Staff open this door in the flank of a library robot to reach batteries and electronics. It should look like part of the white painted shell. We need 12 a year.

- Opening: 230 mm wide, 290 mm high, corner radius 30 mm, in a shell 4 mm thick.
- The shell's outer surface is supplied as a file. It is curved and leans inward by about 80 mm over the opening's height.
- A frame behind the opening has a ledge 4.15 mm below the outer surface.
- Four M4 threads in the frame lie square to the outer surface, and their axes cross it at ±80 mm across and ±135 mm up from the opening's centre. Each sits at the bottom of a 12 mm round pit, 5.5 mm below the outer surface.
- Screws go in from outside, and their heads shouldn't stand fully proud.
- Visitors may lean a hand on it.

A doubly curved panel at 12 a year doesn't justify a mould, so it is sintered in PA12, outer face up, then filled and painted like the shell around it.

Its outside is the supplied surface itself, so it lies flush. The outline is 1 mm smaller all round, 228 × 288 mm, which leaves an even gap for paint and scatter. The wall is 4 mm, like the shell's, and clears the ledge by only 0.15 mm, so a leaning hand soon brings it to rest there.

The ledge can't also set the height, as a curved face never touches evenly. Four round pads of 10 mm do that. They reach down into the 12 mm pits and stand on their floors, with 1 mm to spare around. Each screw head sits in a recess 9 mm wide and 1 mm deep, with 4.5 mm of plastic beneath it.

The model, in CadQuery:

```python
"""Door. Gives on to batteries, boards and lift. It stands on the floors of the frame's pits with four pads.

The origin is on the ground under the robot's middle, z is up and +y points out through the door. The opening's centre is at x = 65, z = 407.
"""

import math
import cadquery as cq

WALL = 4
WASTE = 14
FLOOR_GAP, SKIRT_SEAM, SHOULDER_SEAM, NECK_TOP = 32, 224, 1028, 1215
TORSO = [(FLOOR_GAP, -190, 212, 274, 0, 4.6, 4.6), (35, -208, 228, 292, 0, 4.6, 4.6), (46, -229, 242, 313, 0, 4.6, 4.6), (70, -245, 249, 332, 0, 4.7, 4.6),
         (105, -254, 251, 344, 0, 4.9, 4.6), (150, -257, 251, 349, 0, 5, 4.6), (224, -256, 251, 344, 0, 5, 4.7), (320, -247, 251, 324, 10, 4.6, 5),
         (450, -215, 251, 286, 40, 3.8, 5.5), (590, -162, 251, 245, 80, 3.2, 6.5), (720, -99, 251, 217, 105, 2.9, 7.5), (850, -49, 251, 204, 118, 2.7, 8),
         (950, -27, 251, 207, 120, 2.7, 7.5), (1000, -21, 249, 217, 120, 2.9, 6), (1028, -14, 244, 223, 120, 3, 4.8), (1043, -2, 238, 222, 120, 3, 4.2),
         (1058, 20, 228, 211, 120, 3.2, 3.8), (1069, 42, 213, 178, 120, 3, 3.2), (1076, 50, 200, 136, 120, 2.5, 2.6), (1086, 52, 191, 115, 120, 2.2, 2.2),
         (1102, 51, 187, 108, 119, 2.1, 2.1), (1120, 49, 187, 109, 118, 2.1, 2.1), (1160, 47, 189, 112, 118, 2.1, 2.1), (NECK_TOP, 47, 189, 112, 118, 2.1, 2.1)]
DOOR = (230, 290)
DOOR_AT = (65, 407)
DOOR_R = 30
DOOR_GAP = 1
DOOR_SCREW_PITCH = (160, 270)
DOOR_SINK = 1
DOOR_SEAT = 5.5
DOOR_PAD_D = 10
THREAD = {3: (0.5, 2.5, 3.4), 4: (0.7, 3.3, 4.5), 5: (0.8, 4.2, 5.5), 6: (1, 5, 6.6), 8: (1.25, 6.8, 9)}
SIDES = (-1, 1)
UP = (0, 0, 1)


def running(steps):
    """The sums of the steps so far, from 0."""
    run = [0]
    for step in steps:
        run.append(run[-1] + step)
    return run


def span(run, s):
    """The number of the step of the run in which s lies."""
    return min(sum(r <= s for r in run), len(run) - 1) - 1


def blended(rows, count, low, high):
    """Rows at even steps on smooth curves through the given ones, from low to high of the first column."""
    steps = [math.hypot(b[0] - a[0], max(abs(v - u) for u, v in zip(a[1:4], b[1:4]))) for a, b in zip(rows, rows[1:])]
    rates = [[(v - u) / h for u, v in zip(a, b)] for a, b, h in zip(rows, rows[1:], steps)]
    slopes = [rates[0], *([2 * p * q / (p + q) if p * q > 0 else 0 for p, q in zip(a, b)] for a, b in zip(rates, rates[1:])), rates[-1]]
    run = running(steps)

    def row(s):
        k = span(run, s)
        t, h = (s - run[k]) / steps[k], steps[k]
        return [(1 + 2 * t) * (1 - t) ** 2 * a + t * (1 - t) ** 2 * h * p + t * t * (3 - 2 * t) * b + t * t * (t - 1) * h * q
                for a, b, p, q in zip(rows[k], rows[k + 1], slopes[k], slopes[k + 1])]

    def place(level):
        a, b = 0, run[-1]
        for _ in range(50):
            a, b = ((a + b) / 2, b) if row((a + b) / 2)[0] < level else (a, (a + b) / 2)
        return a

    first, last = place(low), place(high)
    return [row(first + (last - first) * k / (count - 1)) for k in range(count)]


def oval(low, high, half, mid, along, across, count):
    """Points (a, b), evenly spaced round a full oval from a = low to high and b = -half to half; across is its fullness on the low and on the high side."""
    fine = []
    for k in range(241):
        t = math.pi / 2 * (k // 120 + (1 - math.cos(math.pi * (k % 120) / 120)) / 2)
        c, s = math.cos(t), abs(math.sin(t))
        fine.append((mid + ((high if c > 0 else low) - mid) * abs(c) ** (2 / along), half * s ** (2 / across[c > 0])))
    run = running(math.dist(p, q) for p, q in zip(fine, fine[1:]))
    side = []
    for k in range(1, count):
        s = run[-1] * k / count
        i = span(run, s)
        side.append(tuple(u + (v - u) * (s - run[i]) / (run[i + 1] - run[i]) for u, v in zip(fine[i], fine[i + 1])))
    return [(high, 0), *side, (low, 0), *((a, -b) for a, b in reversed(side))]


def inward(sections, depth):
    """The sections of the face that lies so much further in; the first and the last stay flat."""
    out, n = [], len(sections[0])
    for k, points in enumerate(sections):
        below, above = sections[max(k - 1, 0)], sections[min(k + 1, len(sections) - 1)]
        out.append([p - (points[(i + 1) % n] - points[i - 1]).cross(above[i] - below[i]).normalized() * depth for i, p in enumerate(points)])
    for k in (0, -1):
        a, b, c = (sections[k][i * n // 3] for i in range(3))
        normal = (b - a).cross(c - a).normalized()
        level = sum((p - a).dot(normal) for p in out[k]) / n
        level = math.copysign(depth, level) if abs(level) > 0.9 * abs(depth) else level
        out[k] = [p - normal * ((p - a).dot(normal) - level) for p in out[k]]
    return out


def trunk(wall=0):
    """The shell's outer surface round the door, as a solid; with wall, the surface that lies so much further in."""
    rows = blended(TORSO, 36, SKIRT_SEAM - WASTE - wall, SHOULDER_SEAM + WASTE - 2 + wall)
    sections = [[cq.Vector(x, y, z) for x, y in oval(front, back, half, mid, 2.3, (full_front, full_back), 24)]
                for z, front, back, half, mid, full_front, full_back in rows]
    if wall:
        sections = inward(sections, wall)
    return cq.Solid.makeLoft([
        cq.Wire.assembleEdges([cq.Edge.makeSpline(points, periodic=True, parameters=list(range(len(points) + 1)))])
        for points in sections
    ])


def on_skin(form, x, z):
    """The workplane where the line along +y at x, z leaves the form, with its z along the normal."""
    line = cq.Edge.makeLine(cq.Vector(x, 0, z), cq.Vector(x, 400, z))
    spot = max(line.intersect(form).Vertices(), key=lambda v: v.Y).Center()
    normal = max(form.Faces(), key=lambda f: f.Area()).normalAt(spot)
    return cq.Workplane(cq.Plane(spot, cq.Vector(*UP).cross(normal), normal))


skin = trunk()
door_screw_places = [
    on_skin(skin, DOOR_AT[0] + a * DOOR_SCREW_PITCH[0] / 2, DOOR_AT[1] + b * DOOR_SCREW_PITCH[1] / 2)
    for a in SIDES for b in SIDES
]

part = (
    cq.Workplane("XZ", origin=(DOOR_AT[0], 0, DOOR_AT[1]))
    .rect(DOOR[0] - 2 * DOOR_GAP, DOOR[1] - 2 * DOOR_GAP)
    .extrude(-400)
    .edges("|Y")
    .fillet(DOOR_R - DOOR_GAP)
    .intersect(cq.Workplane(obj=skin))
    .cut(cq.Workplane(obj=trunk(WALL)))
)
for at in door_screw_places:
    part = part.union(at.workplane(offset=-DOOR_SEAT).circle(DOOR_PAD_D / 2).extrude(DOOR_SEAT - WALL / 2))
for at in door_screw_places:
    part = part.cut(at.workplane(offset=DOOR_SINK).circle((DOOR_PAD_D - 1) / 2).extrude(-2 * DOOR_SINK))
    part = part.cut(at.workplane().circle(THREAD[4][2] / 2).extrude(-DOOR_SEAT))

result = part
```
